A gripper head slides 40 mm along a beam that is held at its rear end only. Please design that beam; we build 200 units a year. Measure from its rear end, which stands in a seat 25.1 mm square and 1.5 mm deep and is drawn in by an M6 screw on the axis, reaching 13.5 mm into the beam.

Two plastic sliders wrap the beam from the sides, with 25.1 mm between their faces both ways. Their bearing faces work between 71 and 138.7 mm. A pad runs on top between 15 and 95 mm. Its tee has a neck 5.9 mm wide and a head 11.5 mm wide that reaches 4.6 mm down, and it must hold against lifting. The head is put on over the rear end. A cap closes the front with a 5.6 mm ringed peg, 7 mm long, and two 3 mm pins in opposite corners, 9.6 mm from the axis both ways. Bending at the root reaches 22 Nm. Dust is normal.

Stock framing, 25 mm square with 6 mm slots, already has what this beam needs: flat anodised sides for the sliders, an undercut slot for the tee, and a core that can be tapped. An extrusion die of our own would never pay at 200 a year. So I saw the 6063 bar, face both ends and machine only those.

The length is 140 mm, which leaves the sliders' bearing faces 1.3 mm short of the front end at full stroke. With a modulus of roughly 1,200 mm³ the root sees about 18 MPa.

At the rear the core is tapped M6, 16 mm deep, and the outer edges have a 0.5 mm chamfer so that sliders and pad start without shaving. At the front the core is reamed to 5.5 mm, 8 mm deep, to grip the cap's peg. The section's corner hollows, 3.4 mm wide, take the cap's pins.

The model, in CadQuery:

```python
"""Guide profile. The capped end is at z = 0."""

from math import radians, tan
import cadquery as cq

LEAD_IN = 0.3
DRILL_POINT = 140
G18 = 9.728  # G1/8 to ISO 228
TAP_DRILL = {3: 2.5, 4: 3.3, 5: 4.2, 6: 5, 8: 6.8, G18: 8.8}
REAM_STOCK = 0.2
REAM_RUN_OUT = 0.6
PROFILE = 25
PROFILE_L = 140
PROFILE_R = 1.5
PROFILE_LEAD_IN = 0.5  # the carriage goes on over the rear end
SLOT_W = 6
SLOT_LIP = 2
SLOT_ROOM = 13.5  # inside of the section
SLOT_DEPTH = 7.5
SLOT_SHOULDER = 4.2
VOID = 3.4
VOID_R = 0.6
VOID_SQUARE = 19.2
PROFILE_THREAD = 16
CAP_SEAT_D = 5.5  # reamed in the profile's core
CAP_SEAT = 8


def revolved(*corners):
    """A solid of revolution about Z from its (diameter, z) corners."""
    points = [(d / 2, z) for d, z in corners]
    return cq.Workplane("XZ").polyline(points).close().revolve(360, (0, 0), (0, 1))


def mouth(d, lead=LEAD_IN):
    return (0, 0), (d + 2 * lead, 0), (d, -lead)


def drill_end(d, depth, point=DRILL_POINT):
    return (d, -depth), (0, -depth - d / 2 / tan(radians(point / 2)))


def flat_hole(d, depth):
    """A hole with a lead-in and a flat floor, or a through hole; like the others it goes down Z."""
    return revolved(*mouth(d), (d, -depth), (0, -depth))


def reamed_hole(d, depth):
    drill = round(d - REAM_STOCK, 1)
    return revolved(*mouth(d), (d, -depth), (drill, -depth), *drill_end(drill, depth + REAM_RUN_OUT))


def profile_slot():
    half = [(0, SLOT_W), (SLOT_LIP, SLOT_W), (SLOT_LIP, SLOT_ROOM), (SLOT_SHOULDER, SLOT_ROOM), (SLOT_DEPTH, SLOT_W)]
    slot = [(PROFILE / 2 - depth, width / 2) for depth, width in half]
    slot += [(x, -y) for x, y in reversed(slot)]
    return cq.Workplane("XY").polyline(slot).close().extrude(PROFILE_L)


profile = (
    cq.Workplane("XY")
    .rect(PROFILE, PROFILE)
    .extrude(PROFILE_L)
    .edges("|Z")
    .fillet(PROFILE_R)
    .faces(">Z")
    .edges()
    .chamfer(PROFILE_LEAD_IN)
    .faces(">Z")
    .workplane()
    .hole(TAP_DRILL[6])
)

slot = profile_slot()
for angle in (0, 90, 180, 270):
    profile = profile.cut(slot.rotate((0, 0, 0), (0, 0, 1), angle))

voids = (
    cq.Workplane("XY")
    .rarray(VOID_SQUARE, VOID_SQUARE, 2, 2)
    .rect(VOID, VOID)
    .extrude(PROFILE_L)
    .edges("|Z")
    .fillet(VOID_R)
)
profile = profile.cut(voids)

profile = profile.cut(flat_hole(6, PROFILE_THREAD).translate((0, 0, PROFILE_L)))
profile = profile.cut(reamed_hole(CAP_SEAT_D, CAP_SEAT).rotate((0, 0, 0), (1, 0, 0), 180))

result = profile
```
